The left wall of a rack-mounted RF generator's case (300 a year) passes half of 22 kg, 108 N, from tray to side rail, bonds the panels to earth, and admits air to the main supply's fans (104 forward) through at least 4,500 mm² that stops a 12 mm finger. In mm forward/up from the lower rear corner of its outer face, M4 screws reach the tray's nuts at 50/17, 220/17 and 390/17, M3 screws the rear panel's at 10/32 and 10/111, and the rail, 20 tall from height 64, takes M4 at 10/76 (nut in the rear panel), 200/76 and 390/76. Front panel studs, M4, arrive 450 forward and 12 inboard at heights 32, 71.5 and 111; covers at heights 0 and 143 take M3 screws 12 inboard, at 30, 160, 290 and 420 forward, and the upper one has no other support within 53.5 of the outer face.

One wall has to meet the tray, a rail, two end panels and two covers, so I fold it as a channel with lips at top, bottom and front. It is 2 mm DC01 steel, turret punched and folded, with open corners. The paint is masked at the laps and nut seats, where earth current passes.

The upper lip is 53 mm wide, because the cover has nothing else to rest on there. The lower lip is 17 mm and the front lip 22 mm.

Air enters through 302 holes of 4.5 mm: 302 × 15.9 = 4,800 mm², and none passes a finger. They lie in two bands, with centres at heights 29 to 59 and 94 to 124, so the rail between them covers no hole.

Holes of 4.2 and 5.4 mm take pressed-in M3 and M4 nuts for the covers and the rail. Even if one rail screw carried the whole 108 N, the sheet would see only 108/(5.4 × 0.9) = 22 MPa at a pressed-in nut, whose shank reaches 0.9 mm into it.

CAD program (build123d, mm):

```python
"""Left frame. x runs inboard from the outer face and y forward from the rear edge. The lower edge is at z = 3, so heights here are 3 more than in the brief. SIDE, COVER_X and STUD_X count from the middle of the case."""

from build123d import *

PANEL_H = 149
MID = PANEL_H / 2
SIDE, LOW, HIGH = 215, 3, 146  # outer faces of the side frames
DEPTH = 450
FRAME_T = 2
LIP = 17
WIDE_LIP = 53
FRONT_LIP = 22
CLEAR = {2.5: 2.9, 3: 3.4, 4: 4.5, 5: 5.5}
SHANK = {3: 4.2, 4: 5.4}  # holes for clinch nuts and standoffs
COVER_X = 203
COVER_YS = (30, 160, 290, 420)
LIP_SCREW_Y = 10
REAR_SIDE_SCREWS = [(LIP_SCREW_Y, z) for z in (35, 114)]
STUD_X, STUD_ZS = 203, (35, MID, 114)
RAIL_Z = 67
RAIL_HOLE = 12
RAIL_SCREWS = [(y, RAIL_Z + RAIL_HOLE) for y in (10, 200, 390)]
VENT_D = 4.5
VENT_PITCH = 10
VENT_ROWS = 7
SIDE_VENT_ZS, SIDE_VENT_COLUMNS = (32, 97), 22
SUPPLY_VENT_Y = 135
TRAY_SCREWS = [(y, 20) for y in (50, 220, 390)]
X, Y, Z = Vector(1, 0, 0), Vector(0, 1, 0), Vector(0, 0, 1)
ORIGIN = [(0, 0)]
STANDING = (Align.CENTER, Align.CENTER, Align.MIN)


def vent_holes(middle, low, columns):
    first = middle - (columns - 1) * VENT_PITCH / 2
    return [(first + (i + j % 2 / 2) * VENT_PITCH, low + j * VENT_PITCH / 2) for j in range(VENT_ROWS) for i in range(columns - j % 2)]


def block(x, y, z, mode=Mode.ADD):
    """A box between the limits on each axis."""
    with Locations((min(x), min(y), min(z))):
        Box(*(abs(b - a) for a, b in (x, y, z)), align=Align.MIN, mode=mode)


def bosses(d, span, points=ORIGIN, plane=Plane.XY, mode=Mode.ADD):
    """Cylinders between two heights over a plane."""
    with Locations(plane.offset(min(span))), Locations(*points):
        Cylinder(d / 2, max(span) - min(span), align=STANDING, mode=mode)


def holes(d, span, points=ORIGIN, plane=Plane.XY):
    bosses(d, span, points, plane, Mode.SUBTRACT)


def flange(corner, out, up, length, height, t):
    """A square bend and its leg. corner: the middle of the outer edge, as if sharp; out: the way the flat ran."""
    with BuildSketch(Plane(corner, x_dir=out, z_dir=out.cross(up))) as section:
        with Locations((-2 * t, 2 * t)):
            Circle(2 * t)
            Circle(t, mode=Mode.SUBTRACT)
        Rectangle(2 * t, 2 * t, align=(Align.MAX, Align.MIN), mode=Mode.INTERSECT)
        with Locations((0, 2 * t)):
            Rectangle(t, height - 2 * t, align=(Align.MAX, Align.MIN))
    extrude(section.sketch, length / 2, both=True)


s = -1
top_lip = WIDE_LIP
vent_y = SUPPLY_VENT_Y

t = FRAME_T
length = DEPTH - 3 * t
with BuildPart() as frame:
    block((0, -s * t), (0, DEPTH - 2 * t), (LOW + 2 * t, HIGH - 2 * t))
    flange((0, length / 2, HIGH), Z, X * -s, length, top_lip, t)
    flange((0, length / 2, LOW), -Z, X * -s, length, LIP, t)
    flange((0, DEPTH, MID), Y, X * -s, HIGH - LOW - 8 * t, FRONT_LIP, t)
    holes(SHANK[3], (LOW, HIGH), [(s * (COVER_X - SIDE), y) for y in COVER_YS])
    holes(SHANK[4], (-t, t), RAIL_SCREWS[1:], Plane.YZ)
    holes(CLEAR[3], (-t, t), REAR_SIDE_SCREWS, Plane.YZ)
    holes(CLEAR[4], (-t, t), TRAY_SCREWS + RAIL_SCREWS[:1], Plane.YZ)
    holes(VENT_D, (-t, t), [p for z in SIDE_VENT_ZS for p in vent_holes(vent_y, z, SIDE_VENT_COLUMNS)], Plane.YZ)
    holes(CLEAR[4], (-DEPTH, t - DEPTH), [(s * (STUD_X - SIDE), z) for z in STUD_ZS], Plane.XZ)

result = frame.part
```
